The rear end of an 85 mm servo motor needs closing. The same piece has to hold the bearing that fixes the rotor's position, and carry the encoder.

Heights are from the rim of the motor case, positive outward.
- Case: aluminium, bore 85.05, outside 97, four M3 threads on a 91 circle.
- Bearing 35 × 10, from −3 to 7, bonded; the 17 mm shaft ends at 9 with a magnet on it.
- The stator's winding reaches up to −5.
- Encoder: stands at height 10 on two ears 48 apart, with M2.5 screws that reach 5 mm in.
- A winding sensor's 2 mm lead comes out 30 from the axis at 140°.
- In one motor of three, a soft pad on the outer face takes heat away: an arch 29 to 41 from the axis, which ends 110° to either side of 0° and so leaves the lead free.
- 600 a year, three per robot.

This bearing locates the rotor, so it gets a firm stop: a seat 10 deep, closed by a 3 mm lip with a 29 mm opening for the shaft. The seat is 35.025, which leaves room for a film of adhesive.

An 85 mm spigot, 3 deep, centres the shield in the case and stays 2 mm clear of the winding. The flange is 97 across, flush with the case, and 10 thick, which puts the encoder at its height over the magnet. Its outer face is flat, so the heat pad lies on bare metal.

I turn it from 6061 bar, which conducts well and matches the case's expansion. Spigot and bearing seat are cut in one clamping, because their run-out goes straight into the air gap. Four 3.4 holes, two M2.5 threads 7 deep and a 2.5 hole for the sensor lead are drilled in a jig.

The model, in FreeCAD:

```python
"""Large end shield."""

import math
import FreeCAD as App
import Part
from FreeCAD import Vector

BOND = 0.05  # play of a bonded seat; the bearing's has half of it
MOTOR_85 = dict(d=97, bore=85, shield=10, bearing=(17, 35, 10), lip_d=29, tie=3, ears=48)
SENSOR_LEAD = (30, 140)  # radius and angle at which the winding sensor's lead leaves an end shield
Z = Vector(0, 0, 1)
PITCH = {2.5: 0.45}
CLEAR = {3: 3.4}


def polar(r, degrees):
    return r * math.cos(math.radians(degrees)), r * math.sin(math.radians(degrees))


def circle_of(pcd, count, z=0):
    """Places on a bolt circle; they lie half a step off the x axis."""
    return [Vector(*polar(pcd / 2, 180 / count + 360 * k / count), z) for k in range(count)]


def drill(d, depth, places, above=3):
    """Cylinders that reach from above the places down to the depth."""
    return [Part.makeCylinder(d / 2, depth + above, p - Z * depth) for p in places]


def chamfered(*corners):
    """An outline of (r, z); a third number chamfers that corner."""
    outline = [Vector(c[0], 0, c[1]) for c in corners]
    points = []
    for k, corner in enumerate(corners):
        here = outline[k]
        if len(corner) > 2:
            near = [outline[k - 1], outline[(k + 1) % len(outline)]]
            points += [here + (n - here).normalize() * corner[2] for n in near]
        else:
            points.append(here)
    return points


def turned(section):
    """Revolves a section about z."""
    face = Part.Face(Part.makePolygon(section + section[:1]))
    return face.revolve(Vector(0, 0, 0), Z, 360)


def end_shield_section(m):
    seat, floor = m["bearing"][1] + BOND / 2, m["bearing"][2] - 3
    bore, d, lip_d, shield = m["bore"], m["d"], m["lip_d"], m["shield"]
    return chamfered((seat / 2, -3, 0.5), (bore / 2, -3, 0.5), (bore / 2, 0), (d / 2, 0, 0.3),
                     (d / 2, shield, 0.3), (lip_d / 2, shield), (lip_d / 2, floor), (seat / 2, floor))


def end_shield_holes(m):
    shield = m["shield"]
    tie_screws = circle_of((m["d"] + m["bore"]) / 2, 4, shield)
    encoder_screws = circle_of(m["ears"], 2, shield)
    tap_drill = 2.5 - PITCH[2.5]
    pilot_depth = 7 + math.ceil(2.5 * PITCH[2.5])
    return (drill(CLEAR[m["tie"]], shield, tie_screws)
            + drill(2.5, 7, encoder_screws)
            + drill(tap_drill, pilot_depth, encoder_screws)
            + drill(2.5, shield + 3, [Vector(*polar(*SENSOR_LEAD), shield)]))


def make_end_shield(m):
    part = turned(end_shield_section(m))
    for hole in end_shield_holes(m):
        part = part.cut(hole)
    return part


result = make_end_shield(MOTOR_85)
Part.show(result)
```
